Under each foot of a small robot a frame carries the wheel's gearmotor. Datum: x outward from the leg's rod, z from the foot's top. The foot block's underside is at z −20, from x −56 to 24 and 50 wide, with M5 bolts at x 13.5 and −26.5, y ±16 and conical seats at x 9 and −26.5. Two bolts also clamp a sensor strip, 50 × 13 × 1.5, at y 10 to 23; its neck, 18 wide and centred on x −6.5, runs out over the frame's side at y 25. The motor is 32 mm across and 73 long, with its axis at z −52 and its face at x 19: pilot 16, four M3 threads on a 26 mm circle. The wheel loads its shaft with 32 N, 50 mm from that face; its hub begins at x 25.5. The floor is at z −102 and may rise inward by 10 degrees from the wheel, at x 59. A sensor arm 10 wide hinges on an M3 screw at x −46, z −72.5. The foot with the arm also keeps two spare 2.9 mm tapping screws, one in each end wall. Forty a year.

The shaft's load puts 32 N × 50 mm = 1.6 N m into the wall that holds the motor. A closed frame carries this round to the foot, and printing it in PLA on its side makes the layers run the same way.

End walls are 5 mm, the floor 4 mm at its rim and the top 3 mm. The frame is 60 mm high, which leaves 22 mm below it. At the inner corner, 115 mm from the wheel, a 10 degree floor rises by 20 mm.

The motor is longer than the 70 mm between the walls. A window of 38 × 44 mm in the inner wall lets it in and gives its rear end room. Its screws are countersunk, clear of the hub.

Two beams under the top hold the M5 nuts in pockets, so the bolts tighten from above. A recess takes the sensor strip flush, and two pegs locate the foot. Lugs for the arm are on every frame, so that any foot can carry it.

The model, in FreeCAD:

```python
"""Motor frame."""

import FreeCAD as App
import Part
from FreeCAD import Vector
from math import cos, radians, sin, sqrt

HEIGHT = 255
BODY_AF = 200
CORNER_CUT = 40
FOOT_REACH = 70  # from the body's cut corner to the foot's outer face
ROD_R = 159  # from the centre to each servo rod
CORNER_R = round((BODY_AF - CORNER_CUT) / sqrt(2))
PRINT_GAP = 0.3  # a side, where a print slides
PILOT_GAP = 0.15  # a side, on pilots in prints
EDGE = 0.4
CLEAR = {2: 2.4, 2.5: 2.9, 3: 3.4, 4: 4.5, 5: 5.5}  # ISO 273 medium
NUT = {3: (5.5, 2.4), 4: (7, 3.2), 5: (8, 4.7)}  # ISO 4032: across flats, height
COUNTERSINK_D = 6.72  # ISO 10642 M3
PEG_D, PEG_H = 8, 1.5  # conical locating pegs
PLATE_T = 5
HOUSING_H = 148
FOOT_Z = HEIGHT - PLATE_T - HOUSING_H
FOOT_OUT = CORNER_R + FOOT_REACH - ROD_R
FOOT_L, FOOT_W = 80, 50
FOOT_IN = FOOT_OUT - FOOT_L
BLOCK_H = 20
FOOT_BOLT_X, FOOT_BOLT_SPAN = -6.5, (40, 32)
FOOT_PEGS_X = (9, -26.5)
FRAME_H = 60
FRAME_TOP, FRAME_FLOOR, FRAME_END = 3, 4, 5
FRAME_LIP = 4
FRAME_WINDOW_W, FRAME_WINDOW_H = 38, 44
FRAME_Z = -BLOCK_H - FRAME_H
FRAME_TOP_WINDOWS = ((-42, 0, 16, 40), (-8.5, -6, 22, 26))  # x, y, length, width
FRAME_SOLE = (-16, 64, 40, 2)  # the floor, sunk from below: x, length, width, depth
FRAME_SCREWS = ((1, -19, 12), (-1, -22, 46))  # two spare screws in the end walls of the sensor arm's foot: end, y, height
NUT_BEAM_W, NUT_BEAM_L, NUT_BEAM_H, NUT_SEAT = 13, 45, 8, 3.5  # hold the foot bolts' nuts
MOTOR_PCD = 26
MOTOR_PILOT_D = 16
MOTOR_X = FOOT_OUT - FRAME_END
WHEEL_D = 100
AXLE_Z = WHEEL_D / 2 - FOOT_Z
SHEET_T = 1.5
HAT_W = 24
STRIP_L, STRIP_Y0, STRIP_Y1 = 50, 10, 23
ARM_W = 10
ARM_T = 7
ARM_PIVOT_X = 10
ARM_LUG, ARM_NUT_SEAT = (10, 6, 8.5), 3
ARM_LUG_Y = ARM_W / 2 + PRINT_GAP + ARM_LUG[1]
RC_PILOT_D = 2.3
QUADRANTS = ((1, 1), (-1, 1), (-1, -1), (1, -1))


def polar(r, angle):
    return r * cos(radians(angle)), r * sin(radians(angle))


def hexagon(across_flats, rotation=0):
    """A hexagonal face in XY, with a corner on +x before it is rotated."""
    r = across_flats / 2 / cos(radians(30))
    points = [Vector(*polar(r, rotation + 60 * i), 0) for i in range(6)]
    return Part.Face(Part.makePolygon(points + points[:1]))


def slab(x0, x1, y0, y1, z0, z1):
    """A block between two corners."""
    return Part.makeBox(x1 - x0, y1 - y0, z1 - z0, Vector(x0, y0, z0))


def countersunk(d, head_d, depth, origin, way):
    """A hole that goes in along way, with a 90 degree countersink at its mouth."""
    hole = Part.makeCylinder(d / 2, depth, origin, way)
    return hole.fuse(Part.makeCone(head_d / 2, d / 2, (head_d - d) / 2, origin, way))


def grid(x, y, span):
    return [(x + sx * span[0] / 2, y + sy * span[1] / 2) for sx, sy in QUADRANTS]


FOOT_BOLTS = grid(FOOT_BOLT_X, 0, FOOT_BOLT_SPAN)
MOTOR_HOLES = [polar(MOTOR_PCD / 2, a) for a in (45, 135, 225, 315)]
OUT = Vector(1, 0, 0)
IN = Vector(-1, 0, 0)
LEFT = Vector(0, 1, 0)

side = FOOT_W / 2
floor = FRAME_Z + FRAME_FLOOR
frame = slab(FOOT_IN, FOOT_OUT, -side, side, FRAME_Z, -BLOCK_H)
frame = frame.fuse(slab(FOOT_OUT, FOOT_OUT + FRAME_LIP, -side, side, FRAME_Z, floor))
frame = frame.cut(slab(FOOT_IN + FRAME_END, MOTOR_X, -side, side, floor, -BLOCK_H - FRAME_TOP))
frame = frame.cut(slab(FOOT_IN, FOOT_IN + FRAME_END, -FRAME_WINDOW_W / 2, FRAME_WINDOW_W / 2, floor, floor + FRAME_WINDOW_H))

# Face of the 32 mm gearmotor: pilot and four countersunk screws
pilot_d = MOTOR_PILOT_D + 2 * PILOT_GAP
frame = frame.cut(countersunk(pilot_d, pilot_d + 2 * EDGE, FRAME_END, Vector(MOTOR_X, 0, AXLE_Z), OUT))
for y, z in MOTOR_HOLES:
    frame = frame.cut(countersunk(CLEAR[3], COUNTERSINK_D, FRAME_END, Vector(FOOT_OUT, y, AXLE_Z + z), IN))

# Two beams under the top, with a pocket for each foot bolt's nut
for end in (-1, 1):
    x = FOOT_BOLT_X + end * FOOT_BOLT_SPAN[0] / 2
    frame = frame.fuse(slab(x - NUT_BEAM_W / 2, x + NUT_BEAM_W / 2, -NUT_BEAM_L / 2, NUT_BEAM_L / 2, -BLOCK_H - NUT_BEAM_H, -BLOCK_H))
frame = frame.removeSplitter()
for x, y in FOOT_BOLTS:
    seat = Vector(x, y, -BLOCK_H - NUT_SEAT)
    pocket = hexagon(NUT[5][0] + 2 * PILOT_GAP, 30).translated(seat)
    frame = frame.cut(pocket.extrude(Vector(0, 0, -NUT_BEAM_H)))
    frame = frame.cut(Part.makeCylinder(CLEAR[5] / 2, NUT_SEAT, seat))

# The ranger bracket's strip lies in the top, under the foot block
strip_x = STRIP_L / 2 + PRINT_GAP
frame = frame.cut(slab(FOOT_BOLT_X - strip_x, FOOT_BOLT_X + strip_x, STRIP_Y0 - PRINT_GAP, STRIP_Y1 + PRINT_GAP, -BLOCK_H - SHEET_T, -BLOCK_H))
frame = frame.cut(slab(FOOT_BOLT_X - HAT_W / 2, FOOT_BOLT_X + HAT_W / 2, STRIP_Y1, side, -BLOCK_H - SHEET_T, -BLOCK_H))
for x in FOOT_PEGS_X:
    frame = frame.fuse(Part.makeCone(PEG_D / 2, PEG_D / 2 - PEG_H, PEG_H, Vector(x, 0, -BLOCK_H)))

# Windows in the top, and the sunk sole
for x, y, length, width in FRAME_TOP_WINDOWS:
    frame = frame.cut(slab(x - length / 2, x + length / 2, y - width / 2, y + width / 2, -BLOCK_H - FRAME_TOP, -BLOCK_H))
x, length, width, depth = FRAME_SOLE
frame = frame.cut(slab(x - length / 2, x + length / 2, -width / 2, width / 2, FRAME_Z, FRAME_Z + depth))
for end, y, z in FRAME_SCREWS:
    mouth = Vector(FOOT_OUT if end > 0 else FOOT_IN, y, FRAME_Z + z)
    frame = frame.cut(Part.makeCylinder(RC_PILOT_D / 2, FRAME_END, mouth, IN if end > 0 else OUT))

# Any foot can take the sensor arm, between two lugs
pivot_x = FOOT_IN + ARM_PIVOT_X
pivot_z = floor + ARM_T / 2
for y in (-ARM_LUG_Y, ARM_LUG_Y - ARM_LUG[1]):
    frame = frame.fuse(Part.makeBox(*ARM_LUG, Vector(pivot_x - ARM_LUG[0] / 2, y, floor)))
frame = frame.cut(Part.makeCylinder(CLEAR[3] / 2, 2 * ARM_LUG_Y, Vector(pivot_x, -ARM_LUG_Y, pivot_z), LEFT))
pocket = hexagon(NUT[3][0] + 2 * PILOT_GAP)
pocket.Placement = App.Placement(Vector(pivot_x, ARM_LUG_Y, pivot_z), App.Rotation(Vector(1, 0, 0), -90))
frame = frame.cut(pocket.extrude(Vector(0, -ARM_NUT_SEAT, 0)))

result = frame.removeSplitter()
Part.show(result)
```
